All electronics of a field robot, about 0.35 kg, should lift out of their box as one unit; this piece holds them, five a year. The box is 232 x 163 mm inside. From its middle (x right, y rearward), M3 bosses stand at (±110, ±36). Mounting holes: controller 98 x 62 mm about (50, -44); computer 58 x 49 about (55, 47); converters two each, 39 apart in y, at x = -92, -60 and -24 about y = -54; router two, 93 apart in x, about (-58, 6). Cable glands with 25 mm threads rise through its level at (16, 6), (56, 6) and (96, 6). Supply wires from the middle gland to the rear wall stay in the box. A sensor cable comes up at (-76, -69), and cooling air from the floor.

Everything mounts in one plane, so a flat sheet will do: 2 mm 5052-H32, laser-cut and tumbled. It is 228 mm wide, 2 mm clear of the box at each side and in front.

The supply wires decide the shape. A bay 38 mm wide runs from the middle gland to the rear edge and is open there, so the plate lifts away and the wires stay behind. The other two glands pass through 26 mm holes, 0.5 mm clear of their threads all round.

The main sheet ends at y = 44, but the computer's rear holes lie at 71.5. Two fingers, 12 mm wide, reach back to them on either side of the bay and end at y = 77.5.

Standoffs and nuts are pressed into 4.2 mm holes, so no loose nut lies under the plate; the bosses' screws pass through 3.4 mm holes. A pressed standoff needs about 6 mm from its middle to the edge, or the edge bulges and the grip is weak. This sets three sizes. Fingers 11 mm wide that end at y = 76.5 would leave the computer's rear two only 5. Gland holes of 27 mm would leave one of the controller's 5.7 and one of the computer's 5.8; at 26 mm they have 6.2 and 6.3. A front edge at y = -79 would leave the converters' front three 5.5, so it lies at -79.5. The controller's front two have only 4.5 even so, and 6 would bring the plate within 0.5 mm of the box. These two are therefore plain spacers as high as the standoffs, bolted from below through 3.4 mm holes with the nuts on top of the board. Four windows under router, controller and converters let air up and take out weight. An 8 mm hole takes the sensor cable, whose plug must come off before the plate lifts out.

CAD program (CadQuery, mm):

```python
"""Carrier. With its plugs pulled it lifts out with all that it carries: the supply's wiring stays in the box, within the open bay."""

import cadquery as cq

SHEET = 2
M3_CLEAR = 3.4
CLINCH_M3 = 4.2
BOX_D = 168
GLAND_XS = (16, 56, 96)
GLAND_Y = 6
GLAND_D = 25
SENSOR_AT = (-76, -69)
CARRIER_W = 228
CARRIER_FRONT = -79.5
CARRIER_REAR = 44
CARRIER_FINGER = 12
CARRIER_CABLE_D = 8
CARRIER_BOSSES, CARRIER_WINDOWS = (220, 72), (((-58, 7), (72, 56)), ((50, -48), (84, 46)), ((-40, -54), (60, 26)), ((-94, -54), (24, 26)))
BAY_FROM, BAY_TO, BAY_FRONT = 33, 71, -8  # open to the rear, round the power gland and the main switch's wires
BOARD_AT = (50, -44)
BOARD_HOLES = (98, 62)
PI_AT = (45, 47)
PI_HOLES = (58, 49)
PI_HOLE_OFF = 10
CONVERTERS = {12: (-92, 28), 5: (-60, 28), 6.8: (-24, 36)}
CONVERTER_Y = -54
CONVERTER_PITCH = 39
ROUTER_AT = (-58, 6)
ROUTER_PITCH = 93


def corners(w, h, x=0, y=0):
    return [(x + i * w / 2, y + j * h / 2) for i in (-1, 1) for j in (-1, 1)]


def rounded_plate(w, h, r, x, y):
    return cq.Workplane("XY").center(x, y).rect(w, h).extrude(SHEET).edges("|Z").fillet(r)


BOARD_POSTS = corners(*BOARD_HOLES, *BOARD_AT)
PI_POSTS = corners(*PI_HOLES, PI_AT[0] + PI_HOLE_OFF, PI_AT[1])
CONVERTER_POSTS = [(x, CONVERTER_Y + k * CONVERTER_PITCH / 2) for x, _ in CONVERTERS.values() for k in (-1, 1)]
CARRIER_SCREWS = corners(*CARRIER_BOSSES)
ROUTER_SCREWS = [(ROUTER_AT[0] + k * ROUTER_PITCH / 2, ROUTER_AT[1]) for k in (-1, 1)]

carrier = rounded_plate(CARRIER_W, CARRIER_REAR - CARRIER_FRONT, 8, 0, (CARRIER_FRONT + CARRIER_REAR) / 2)
for x, y in PI_POSTS[1::2]:
    middle = (y + CARRIER_REAR) / 2 - 3
    finger = (
        cq.Workplane("XY")
        .center(x, middle)
        .slot2D(2 * (y - middle) + CARRIER_FINGER, CARRIER_FINGER, 90)
        .extrude(SHEET)
    )
    carrier = carrier.union(finger)
for at, size in CARRIER_WINDOWS:
    carrier = carrier.cut(rounded_plate(*size, 6, *at))
carrier = carrier.cut(
    rounded_plate(BAY_TO - BAY_FROM, BOX_D / 2, 8, (BAY_FROM + BAY_TO) / 2, BAY_FRONT + BOX_D / 4)
)

carrier = (
    carrier.faces(">Z")
    .workplane(origin=(0, 0, SHEET))
    .pushPoints([(x, GLAND_Y) for x in GLAND_XS[::2]])
    .hole(GLAND_D + 1)
    .pushPoints([SENSOR_AT])  # way for the climate sensor's cable
    .hole(CARRIER_CABLE_D)
    .pushPoints([*BOARD_POSTS[1::2], *PI_POSTS, *CONVERTER_POSTS, *ROUTER_SCREWS])  # pressed in, at least 6 from any edge
    .hole(CLINCH_M3)
    .pushPoints([*CARRIER_SCREWS, *BOARD_POSTS[::2]])  # the controller's front two, too near the edge, are bolted spacers
    .hole(M3_CLEAR)
)

result = carrier
```
